Each rotor of a toy quadcopter is driven by a small motor through one pair of spur gears, and this is the gear on the motor's plain 1.0 mm shaft; four go into each aircraft, so 800,000 are made a year. Heights count from this gear's lower face: the motor's nose ends at -0.2, its shaft at 4.3, and the nylon mating wheel, 6.0 away, has its teeth from 0.4 to 2.4. That wheel has 20 teeth of module 0.4, 20° pressure angle and a profile shift of -0.25, with tip and root diameters of 8.6 and 6.7, and must turn at half the motor's speed, which reaches 32,400 rpm, with up to 2.1 mN m on the motor shaft, in dry air and without added grease.

Half speed with a 20-tooth wheel means 10 teeth. Acetal runs quietly on nylon without grease, and moulding gives the teeth at no cost for cutting.

So few teeth are thin at the root, so the profile is shifted outward by 0.25 of the module, which matches the wheel's shift. The tip diameter is 5.0, and 0.16 of root clearance remains on both gears. The peak torque puts 2.1 / 2 = 1 N on a tooth.

The gear is 3.0 wide, so the wheel's 2.0 face stays fully covered if either sits a little high or low.

The bore is 0.97, pressed on the plain shaft. If it comes out 0.01 large, and so only 0.02 tight, the pressure is about 34 MPa, and 34 x 0.15 x 9 mm² x 0.5 mm gives some 23 mN m. That leaves ample margin as the acetal relaxes. A 0.15 chamfer at the lower end starts the press.

CAD program (FreeCAD, mm):

```python
"""Pinion."""

import math
import FreeCAD as App
import Part
from FreeCAD import Vector

MODULE, PINION_TEETH, WHEEL_TEETH = 0.4, 10, 20
SHIFT, DEDENDUM, BACKLASH, PRESSURE_ANGLE = 0.25, 1.4, 0.12, 20  # they mesh with the centres 0.14 off either way
MOTOR_SHAFT = 1.0
PINION_W = 3.0
PINION_GRIP = 0.03


def stations(first, last, count):
    return [first + (last - first) * k / (count - 1) for k in range(count)]


def rod(d, start, end):
    return Part.makeCylinder(d / 2, end - start, Vector(0, 0, start))


def gear_outline(teeth, shift):
    """Involute teeth, one of them on +x; the gears share the backlash as they do the teeth."""
    thinner = BACKLASH * teeth / (PINION_TEETH + WHEEL_TEETH)
    pitch, alpha = MODULE * teeth / 2, math.radians(PRESSURE_ANGLE)
    base, tip, root = pitch * math.cos(alpha), pitch + MODULE * (1 + shift), pitch - MODULE * (DEDENDUM - shift)
    involute = lambda angle: math.tan(angle) - angle
    half = lambda r: (MODULE * (math.pi / 2 + 2 * shift * math.tan(alpha)) - thinner) / (2 * pitch) + involute(alpha) - involute(math.acos(min(base / r, 1)))
    polar = lambda r, angle: Vector(r * math.cos(angle), r * math.sin(angle), 0)
    radii, step = stations(max(base, root), tip, 5), 2 * math.pi / teeth
    edges = []
    for at in (k * step for k in range(teeth)):
        for side in (-1, 1):
            flank = Part.BSplineCurve()
            flank.interpolate([polar(r, at + side * half(r)) for r in radii])
            edges.append(flank.toShape())
            if root < base:
                edges.append(Part.LineSegment(polar(root, at + side * half(base)), polar(base, at + side * half(base))).toShape())
        edges.append(Part.Arc(polar(tip, at - half(tip)), polar(tip, at), polar(tip, at + half(tip))).toShape())
        edges.append(Part.Arc(polar(root, at + half(radii[0])), polar(root, at + step / 2), polar(root, at + step - half(radii[0]))).toShape())
    return Part.Face(Part.Wire(Part.sortEdges(edges)[0]))


pinion = gear_outline(PINION_TEETH, SHIFT).extrude(Vector(0, 0, PINION_W))
pinion = pinion.cut(rod(MOTOR_SHAFT - PINION_GRIP, 0, PINION_W))
# the bore's rim at the bottom is the only edge centred on the origin
pinion = pinion.makeChamfer(0.15, [e for e in pinion.Edges if e.CenterOfMass.Length < 1e-3])

result = pinion
Part.show(result)
```
